An outdoor drone's arm turns on this pin when it is folded by hand. Once the arm is open a separate lock takes the flight load, so the pin's lasting task is to squeeze the hinge enough that a folded arm stays put.

Heights are from the middle of the arm's eye:
- The eye is 16 mm thick, bored 6 mm, with a 0.5 mm friction washer on each face.
- The fork's upper cheek runs from 9 to 16 mm and is bored 11 mm; the lower runs from −8.5 to −16 mm and is bored 6 mm.
- A ridge on the fork's top, 2.5 mm high, stands 6.2 mm from the axis.
- Under the fork go two disc springs (6.2 mm bore, 1.5 mm high together), a 1 mm M5 washer and an M5 locknut 6.2 mm high.
- The springs press with 1.2 kN, which must reach the eye without bending the upper cheek.
- Only one spanner fits, on the nut.
- 1,200 a year, exposed to fertiliser.

There is 0.5 mm of play between the upper washer and its cheek. If the head pressed on the fork, tightening would first have to bend that cheek. So the pin has a step, 11 mm across and 8 mm long, that passes through the upper cheek and presses straight on the washer. The head's underside then floats 0.5 mm above the fork.

The head is a 12 mm hexagon, 3 mm high. One flat lies 0.2 mm from the ridge, which keeps the pin from turning while the nut is tightened. Below the step a 6 mm shank runs through eye and lower cheek and ends in 9 mm turned down for M5, relief included, which takes the washer and nut.

The thinnest place is the 3.9 mm relief behind the thread: 1,200 N on 11.9 mm² is 100 MPa, well within stainless 303, which withstands fertiliser if it is rinsed off. The pin is turned from hexagon bar, so its head needs no milling. Both fits are 0.04 mm under their bores.

CAD program (build123d, mm):

```python
"""Hinge pin, head up; z = 0 is the head's underside, 16.5 mm above the middle of the arm's eye."""

from build123d import *

LEAD_IN = 0.3
RELIEF_D, RELIEF_W = 3.9, 1.5  # behind an M5 thread
PIN_D = 6
PIN_HEAD_AF, PIN_HEAD_H, PIN_L, PIN_THREAD_L = 12, 3, 33.5, 9
PIN_STEP_D = 11
PIN_STEP_L = 8


def half_section(points, plane=Plane.XZ):
    """The face to revolve: (radius, z) for an upright piece, (x, radius) for a lying one."""
    return Face(Wire.make_polygon([plane.from_local_coords(p) for p in points]))


PIN_PROFILE = [(1.9, -PIN_L - PIN_THREAD_L), (2.5, -PIN_L - PIN_THREAD_L + 0.6), (2.5, -PIN_L - RELIEF_W), (RELIEF_D / 2, -PIN_L - RELIEF_W), (RELIEF_D / 2, -PIN_L),
               (2.5, -PIN_L), (PIN_D / 2 - 0.02, -PIN_L + 0.5), (PIN_D / 2 - 0.02, -PIN_STEP_L),
               (PIN_STEP_D / 2 - LEAD_IN, -PIN_STEP_L), (PIN_STEP_D / 2 - 0.02, LEAD_IN - PIN_STEP_L), (PIN_STEP_D / 2 - 0.02, 0)]

with BuildPart() as pin:
    with BuildSketch():
        RegularPolygon(PIN_HEAD_AF / 2, 6, major_radius=False)
    extrude(amount=PIN_HEAD_H)
    revolve(half_section([(0, PIN_PROFILE[0][1]), *PIN_PROFILE, (0, 0)]), Axis.Z)

result = pin.part
```
